This plate closes the base of a bench machine and carries 5 kg of electrics. Datum (x; y): mid-width, nose of the base.

Side walls stand at ±395, with ledges inward to ±358. The front ledge starts at y 22.5 and bears an earth stud with a 9 mm tag at (-60; 28); the rear panel stands at 560. M4 screws: ledges (±365; 110/310/500), front member (0/±260; 42), rear panel's foot (0/±260; 541). M8 foot studs: (±378; 80/530).

Units have two M3 lugs, pitch along x: drivers 110 at (±60/±180/±300; 203) and 78 at (±60/±180/±300; 318), supplies 223 (±245; 429), valves 52 (±310; 515), contactors 53 (62; 398/448), singles 107 (-45; 415), 78 (65; 110), 122 (-50; 101), 88 (0; 490). Duct screws: (0/±330; 265). Two circuit boards at (±200; 110) have holes at (±70; ±35) and (0; ±23). Earth stud M4: (-85; 480).

Rear fans draw air from the front. 200 a year.

Nearly all of this part is a hole pattern, so it is one flat laser-cut sheet, 788 x 526 mm, which leaves 1 mm to each side wall and, from its front edge at y 34, 1.5 mm to the earth tag on the front ledge.

Galvanised steel, 3 mm thick, suits both the span and the threads. If only the side ledges carried it, over 716 mm, plate and electrics (143 N) would sag 5FL³/(384EI), about 3 mm. A 2 mm sheet would sag about 7 mm. An M3 thread gets six pitches in 3 mm, so all 22 units and the duct screw straight into the plate without nuts.

The boards stand on pressed-in standoffs in twelve 4.2 mm holes. Three 5.4 mm holes take press-in M4 nuts for the front member, and a 4 mm hole takes the earth stud.

Twelve slots of 70 x 5 mm near the front, six on each side, let in the air that the rear fans pull across the electrics.

The part in build123d (millimetres):

```python
"""Floor."""

from functools import cache
from build123d import *

DOWN = (0, 0, -1)
CUT = Mode.SUBTRACT
PITCH = {3: 0.5, 4: 0.7, 5: 0.8, 6: 1, 8: 1.25}
CLEARANCE = {3: 3.4, 4: 4.5, 5: 5.5, 6: 6.6, 8: 9}
BASE_REAR = 560
FLOOR_T = 3
FLOOR_FRONT, INNER_HALF = 34, 394
FOOT_X, FEET_Y = 378, (80, 530)
FLOOR_SCREWS = [(s * 365, y) for s in (-1, 1) for y in (110, 310, 500)]
FRONT_SCREWS = [(x, 42) for x in (-260, 0, 260)]
PANEL_SCREWS_X = (-260, 0, 260)
PANEL_FOOT_Y = 541
CLINCH_HOLE = {3: 4.2, 4: 5.4, 6: 8.7}
BOARD_X = 200
BOARD_Y = 110
BOARD_W = 150
BOARD_D = 80
BOARD_HOLES = [(sx * (BOARD_W / 2 - 5), sy * (BOARD_D / 2 - (5 if sx else 17))) for sx in (-1, 0, 1) for sy in (-1, 1)]
DRIVERS_X = (60, 180, 300)
BIG_DRIVER, SMALL_DRIVER = (118, 75, 34), (86, 55, 20)
BIG_DRIVER_Y, DUCT_Y, SMALL_DRIVER_Y = 203, 265, 318
DUCT_SCREWS_X = (-330, 0, 330)
SUPPLY, SUPPLY_X, SUPPLY_Y = (215, 115, 30), 245, 429
CONTROL_SUPPLY, RELAY, FUSES, CONTACTOR, TERMINALS = (115, 82, 30), (130, 97, 23), (86, 50, 30), (61, 45, 57), (96, 30, 26)
CONTROL_AT, RELAY_AT, FUSES_AT, CONTACTOR_X, CONTACTORS_Y, TERMINALS_AT = (-45, 415), (-50, 101), (65, 110), 62, (398, 448), (0, 490)
EARTH_AT = (-85, 480)
VALVE_X, VALVE_Y = 310, 515


def outline(points, plane=Plane.XY, radius=0):
    """A face with these corners, rounded if a radius is given."""
    face = Face(Wire.make_polygon([plane.from_local_coords(p) for p in points]))
    return face.fillet_2d(radius, face.vertices()) if radius else face


def window(x0, x1, y0, y1, radius=0, plane=Plane.XY):
    return outline([(x0, y0), (x1, y0), (x1, y1), (x0, y1)], plane, radius)


def note_holes(piece, kind, size, points, along, depth, **more):
    """Keeps the piece as it was before its first hole, and the list of its holes, for the drilling programs."""
    if not hasattr(piece, "holes"):
        piece.holes, piece.blank = [], piece.part
    piece.holes += [dict(kind=kind, size=size, at=tuple(p), along=tuple(along), depth=depth, **more) for p in points]


def sink(points, along, profile):
    """Takes a body of revolution out at each point; its profile is (radius, depth) corners."""
    tool = Solid.revolve(outline([(0, 0), *profile, (0, profile[-1][1])], Plane.XZ), 360, Axis.Z)
    add([Plane(origin=p, z_dir=along).location * tool for p in points], mode=CUT)


def drilled(piece, d, points, along, depth, through=True):
    note_holes(piece, "drill", d, points, along, depth, through=through)
    sink(points, along, [(d / 2, 0), (d / 2, depth)])


def reamed(piece, d, points, along, depth, through=True):
    note_holes(piece, "ream", round(d, 2), points, along, depth, through=through)
    sink(points, along, [(d / 2, 0), (d / 2, depth)])


def tapped(piece, m, points, along, depth, through=True):
    """A thread at its major diameter; a blind one is drilled three pitches deeper."""
    note_holes(piece, "tap", m, points, along, depth, through=through)
    core = (m - PITCH[m]) / 2
    sink(points, along, [(m / 2, 0), (m / 2, depth)] + ([] if through else [(core, depth), (core, depth + 3 * PITCH[m])]))


HOLES, BLANKS = {}, {}


def finished(piece):
    """The solid of a builder; its holes and its shape before drilling are kept under its id."""
    part = piece.part
    HOLES[id(part)], BLANKS[id(part)] = getattr(piece, "holes", []), getattr(piece, "blank", part)
    return part


def at_z(z, points):
    return [(x, y, z) for x, y in points]


def lugs(x, y, length):
    """The two screws of a unit that is fixed by a lug at each end."""
    return [(x + k * (length / 2 - 4), y) for k in (-1, 1)]


FLOOR_UNITS = [  # piece, place, length over its lugs
    *(("Axis driver", (s * x, BIG_DRIVER_Y), BIG_DRIVER[0]) for s in (-1, 1) for x in DRIVERS_X),
    *(("Small driver", (s * x, SMALL_DRIVER_Y), SMALL_DRIVER[0]) for s in (-1, 1) for x in DRIVERS_X),
    *(("Power supply", (s * SUPPLY_X, SUPPLY_Y), SUPPLY[0] + 16) for s in (-1, 1)),
    *(("Air valve", (s * VALVE_X, VALVE_Y), 60) for s in (-1, 1)),
    *(("Contactor", (CONTACTOR_X, y), CONTACTOR[0]) for y in CONTACTORS_Y),
    ("Control supply", CONTROL_AT, CONTROL_SUPPLY[0]), ("Fuse block", FUSES_AT, FUSES[0]), ("Stop relay", RELAY_AT, RELAY[0]), ("Terminal block", TERMINALS_AT, TERMINALS[0]),
]


@cache
def make_floor():
    """The mounting plate of the electrics, with air inlets at the front."""
    with BuildPart() as p:
        extrude(window(-INNER_HALF, INNER_HALF, FLOOR_FRONT, BASE_REAR, 2), FLOOR_T, dir=DOWN)
        with BuildSketch():
            with Locations((-316, BOARD_Y), (316, BOARD_Y)), GridLocations(12, 0, 6, 1):
                SlotOverall(70, 5, rotation=90)
        extrude(amount=-FLOOR_T, mode=CUT)
        drilled(p, CLEARANCE[4], at_z(0, FLOOR_SCREWS + [(x, PANEL_FOOT_Y) for x in PANEL_SCREWS_X]), DOWN, FLOOR_T)
        drilled(p, 10, [(s * FOOT_X, y, 0) for s in (-1, 1) for y in FEET_Y], DOWN, FLOOR_T)
        reamed(p, CLINCH_HOLE[3], [(s * BOARD_X + x, BOARD_Y + y, 0) for s in (-1, 1) for x, y in BOARD_HOLES], DOWN, FLOOR_T)
        units = [hole for _, at, length in FLOOR_UNITS for hole in lugs(*at, length)]
        tapped(p, 3, at_z(0, units + [(x, DUCT_Y) for x in DUCT_SCREWS_X]), DOWN, FLOOR_T)
        reamed(p, CLINCH_HOLE[4], at_z(0, FRONT_SCREWS), DOWN, FLOOR_T)
        reamed(p, 4, [(*EARTH_AT, 0)], DOWN, FLOOR_T)
    return finished(p)


result = make_floor()
```
